Some cars need a servo link set very close to square, or at an odd angle. This horn serves them.
- It fits a 25-tooth spline shaft: 5.9 mm over the teeth, 5.25 mm at the root, 90° grooves, standing 4.3 mm above the case.
- An M3 x 6 screw with a 5.5 mm head holds it; fitting is by thumb.
- Links attach 19.5 mm from the axis, with studs that cut their thread in 1.5 mm holes.
- By choosing hole and tooth, the user must be able to set a link in steps of 2° or less.
- A jam puts 2.94 N m on it, or 151 N at the link. Studs stand off the face, so the pull also tilts the horn.
- Outer radius at most 25 mm. Wet and muddy use.
- 1,500 a year.

25 teeth alone give steps of 14.4°. Eight equal holes share no factor with 25, so together they give 360 / 200 = 1.8°. Six holes would give 2.4°, too coarse.

The disc is 45 mm across and 2 mm thick, which leaves 2.25 mm of nylon outside each hole. In its own plane it is very stiff. The weak direction is tilt, so eight ribs, 1 mm thick, run from the hub out to 11.5 mm, falling from 3 mm high to nothing. Each rib points at a hole, where the load comes in. A small fillet softens the corner at the foot of the hub.

It is moulded in glass-filled nylon, with the spline formed by a core pin and 1° of draft on hub and ribs. Eight shallow ejector marks, 4 mm across, lie at 16 mm radius, so the wide plate leaves the mould flat. The splined hole is 3.6 mm deep with a 0.6 mm lead-in, and the screw's head has a shallow recess.

The model, in FreeCAD:

```python
"""Disc horn, upside down: its outer face is on z = 0, and the hub, which faces the case in use, points up."""

from math import asin, cos, degrees, radians, sin, tan
import FreeCAD as App
import Part
from FreeCAD import Vector

EDGE_BREAK = 0.3
SPLINE_TEETH, SPLINE_D, SPLINE_ROOT, SPLINE_ANGLE = 25, 5.9, 5.25, 90  # 25T servo spline
HORN_PLATE = 2
HORN_HIGH = 5.6
HUB_D = 8.8
HUB_STEP = 0.4
HORN_HOLE = 3.3
DRAFT = 1
HORN_RECESS_D, HORN_RECESS = 6, 0.5  # for the screw's head
HORN_GRIP, HORN_LEAD_IN = 0.003, 0.6  # a thumb's push fit on the 25T spline
DISC_D = 45
LINK_HOLE = 1.5
DISC_HOLES, DISC_CIRCLE, RIB_REACH, RIB_THICK, RIB_HIGH = 8, 39, 11.5, 1, 3.2
EJECTOR_D = 4
EJECTOR_R = 16
EJECTOR_DEEP = 0.1


def polar(r, angle, z=0):
    return Vector(r * cos(radians(angle)), r * sin(radians(angle)), z)


def polygon(points):
    """A flat face from its corners."""
    return Part.Face(Part.makePolygon(points + [points[0]]))


def spline_points(grip=0):
    """The corners of the output spline, less the grip of a horn."""
    pitch, points = 360 / SPLINE_TEETH, []
    half_groove = SPLINE_ANGLE / 2 - degrees(asin(SPLINE_ROOT / SPLINE_D * sin(radians(SPLINE_ANGLE / 2))))
    for k in range(SPLINE_TEETH):
        points += [polar(d / 2 - grip, (k + 0.5) * pitch + side * half_groove, HORN_PLATE) for d, side in ((SPLINE_D, -1), (SPLINE_ROOT, 0), (SPLINE_D, 1))]
    return points


def turned(*points):
    """A half section about z, from (radius, z) corners."""
    return polygon([Vector(r, 0, z) for r, z in points])


def horn(plate, holes):
    """A plate on z = 0 with the splined hub above it."""
    socket = polygon(spline_points(HORN_GRIP)).extrude(Vector(0, 0, HORN_HIGH))
    part = plate.extrude(Vector(0, 0, HORN_PLATE))
    part = part.makeFillet(EDGE_BREAK, [e for e in part.Edges if e.CenterOfMass.z > HORN_PLATE - 0.01])
    hub_high = HORN_HIGH - HORN_PLATE
    hub = Part.makeCone(HUB_D / 2, HUB_D / 2 - hub_high * tan(radians(DRAFT)), hub_high, Vector(0, 0, HORN_PLATE))
    hub = hub.makeFillet(EDGE_BREAK, [e for e in hub.Edges if e.CenterOfMass.z > HORN_HIGH - 0.01])
    part = part.fuse(hub).removeSplitter()
    part = part.cut(socket)
    lead_in = HORN_LEAD_IN + 0.2
    part = part.cut(Part.makeCone(SPLINE_ROOT / 2 - 0.2, SPLINE_ROOT / 2 + HORN_LEAD_IN, lead_in, Vector(0, 0, HORN_HIGH - lead_in)))
    part = part.cut(Part.makeCylinder(HORN_HOLE / 2, HORN_PLATE))
    part = part.cut(Part.makeCylinder(HORN_RECESS_D / 2, HORN_RECESS))
    return part.cut([Part.makeCylinder(LINK_HOLE / 2, HORN_PLATE, p) for p in holes])


disc_plate = Part.Face(Part.Wire(Part.makeCircle(DISC_D / 2)))
plain = horn(disc_plate, [polar(DISC_CIRCLE / 2, k * 360 / DISC_HOLES) for k in range(DISC_HOLES)])

rib_start, rib_top = HUB_D / 2 - 0.5, HORN_PLATE + RIB_HIGH
half_foot = RIB_THICK / 2
half_top = half_foot - RIB_HIGH * tan(radians(DRAFT))
rib = polygon([
    Vector(rib_start, -half_foot, HORN_PLATE),
    Vector(rib_start, half_foot, HORN_PLATE),
    Vector(rib_start, half_top, rib_top),
    Vector(rib_start, -half_top, rib_top),
]).extrude(Vector(RIB_REACH - rib_start, 0, 0))
side = turned((0, HORN_PLATE), (RIB_REACH, HORN_PLATE), (rib_start, rib_top), (0, rib_top))
rib = rib.common(side.translated(Vector(0, -RIB_THICK, 0)).extrude(Vector(0, 2 * RIB_THICK, 0)))

disc = plain.makeFillet(HUB_STEP, [e for e in plain.Edges if isinstance(e.Curve, Part.Circle) and abs(e.Curve.Radius - HUB_D / 2) < 0.01])
disc = disc.fuse([rib.rotated(Vector(0, 0, 0), Vector(0, 0, 1), k * 360 / DISC_HOLES) for k in range(DISC_HOLES)]).removeSplitter()
disc = disc.cut([
    Part.makeCylinder(EJECTOR_D / 2, EJECTOR_DEEP, polar(EJECTOR_R, (k + 0.5) * 360 / DISC_HOLES, HORN_PLATE - EJECTOR_DEEP))
    for k in range(DISC_HOLES)
])

result = disc
Part.show(result)
```
